Between gearbox and motor of a drum motor, a cover fixed in the turning shell carries the motor's standing nose. Heights count from a plane 0.8 mm beyond the stack of ring gears, plus toward the motor.

- Shell: steel, 107.2 mm bore, with a land of 105 mm bore that starts at 16.
- Ring gears: the cover's rim must keep them from drifting past the datum; their end face reaches from 94 to 100.5 mm diameter.
- Bearing: 35 x 62 x 14 mm, from 6.5 to 20.5; its outer ring turns with the cover.
- The nose, 35 mm across, reaches down to 3.5. A 33 mm pinion passes through at assembly.
- Planet pin heads on a 30 mm radius, 9 mm across, sweep round up to 1.9.
- The motor's face stands at 24.
- Load: 200 N radially on the bearing.
- Oil must pass freely; up to about 80 °C.
- 20,000 a year.

A ribbed aluminium die casting gives a stiff disc with little metal. Its rim, 107.28 mm across, is pressed in the shell with 0.08 mm and stops against the land. Seat and rim are turned in one chucking, so the motor's nose runs true to the shell.

The web is 3 mm thick and set back to 3.5, which leaves 1.6 mm over the pin heads, while the rim's end stays at the datum to hold the rings. The centre is open to 56 mm for nose and pinion, and still leaves a shoulder for the bearing.

The bearing sits in a hub with a 4 mm wall. Six ribs tie it to the rim, and six 9 mm holes between them let the oil through.

The bearing's press is 0.03 mm. At 60 K of warming aluminium opens 62 x 11e-6 x 60 = 0.04 mm more than the ring. The shell's grip on the rim works against this, but the warm fit has to be tested.

CAD program (FreeCAD, mm):

```python
"""Gear cover. Pressed in the shell, it carries the motor's nose, so that no belt load passes through the ring gears."""

import math
import FreeCAD as App
import Part
from FreeCAD import Vector

SEAT_PRESS = 0.08
MOTOR_BORE = 107.2
RIB_T = 3
RIBS = 6
BEARING_PRESS = 0.03
WALL = 3
NOSE_BEARING_D = 62
NOSE_BEARING_W = 14
COVER_L, COVER_BAND, COVER_BORE, COVER_WEB, COVER_HOLE, OIL_HOLE, OIL_AT = 16, 5, 98, 3.5, 56, 9, 42
ORIGIN, Z = Vector(0, 0, 0), Vector(0, 0, 1)


def revolved(*corners):
    """A solid about z, from its section's corners: (r, z), or (r, z, fillet radius)."""
    points = [Vector(c[0], 0, c[1]) for c in corners]
    section = Part.Face(Part.makePolygon(points + points[:1]))
    solid = section.revolve(ORIGIN, Z, 360)
    for r, z, size in [c for c in corners if len(c) == 3]:
        edges = [e for e in solid.Edges if isinstance(e.Curve, Part.Circle)
                 and abs(e.Curve.Radius - r) < 1e-4 and abs(e.Curve.Center.z - z) < 1e-4]
        solid = solid.makeFillet(size, edges)
    return solid


def lean(depth):
    """How far a die casting's inside wall leans over its depth; an outside wall takes half."""
    return abs(depth) ** 0.5 / 6


def ribs(count, inner, outer, foot, top, width=RIB_T, draft=1):
    """Radial bars with draft, which narrow from their foot to that width at the top."""
    y = width / 2
    y_foot = y + abs(top - foot) * math.tan(math.radians(draft))
    section = Part.makePolygon([Vector(inner, -y_foot, foot), Vector(inner, y_foot, foot),
                                Vector(inner, y, top), Vector(inner, -y, top), Vector(inner, -y_foot, foot)])
    bar = Part.Face(section).extrude(Vector(outer - inner, 0, 0))
    return [bar.rotated(ORIGIN, Z, i * 360 / count) for i in range(count)]


def inner_seat(seat, floor, mouth):
    """Corners of a bearing seat that opens toward +z, from its mouth to its floor."""
    return [(seat + 0.5, mouth), (seat, mouth - 1), (seat, floor)]


def cover_rim():
    """Corners of the gear cover's seat in the shell, from its leading end."""
    r = (MOTOR_BORE + SEAT_PRESS) / 2
    return [(r - 0.4, COVER_L), (r, COVER_L - 1.5), (r, COVER_BAND)]


seat, floor, rim, band = (NOSE_BEARING_D - BEARING_PRESS) / 2, COVER_WEB + WALL, COVER_BORE / 2, MOTOR_BORE / 2 - 0.6
top = floor + NOSE_BEARING_W
cover = revolved((COVER_HOLE / 2 + 0.3, COVER_WEB), (rim - 0.4, COVER_WEB, 1), (rim, 0), (band - 0.3, 0), (band, COVER_BAND), *reversed(cover_rim()),
                 (rim + lean(COVER_L - floor), COVER_L), (rim, floor, 1), (seat + 4 + lean(top - floor), floor, 1), (seat + 4, top),
                 *inner_seat(seat, floor, top), (COVER_HOLE / 2, floor))
cover = cover.fuse(ribs(RIBS, seat + 2, rim + 2, floor - 1, COVER_L - 1, RIB_T - 1, draft=3)).removeSplitter()

oil_hole = Part.makeCone(OIL_HOLE / 2 - lean(WALL), OIL_HOLE / 2, WALL, Vector(OIL_AT, 0, COVER_WEB))
cover = cover.cut([oil_hole.rotated(ORIGIN, Z, (i + 0.5) * 360 / RIBS) for i in range(RIBS)])

result = cover
Part.show(result)
```
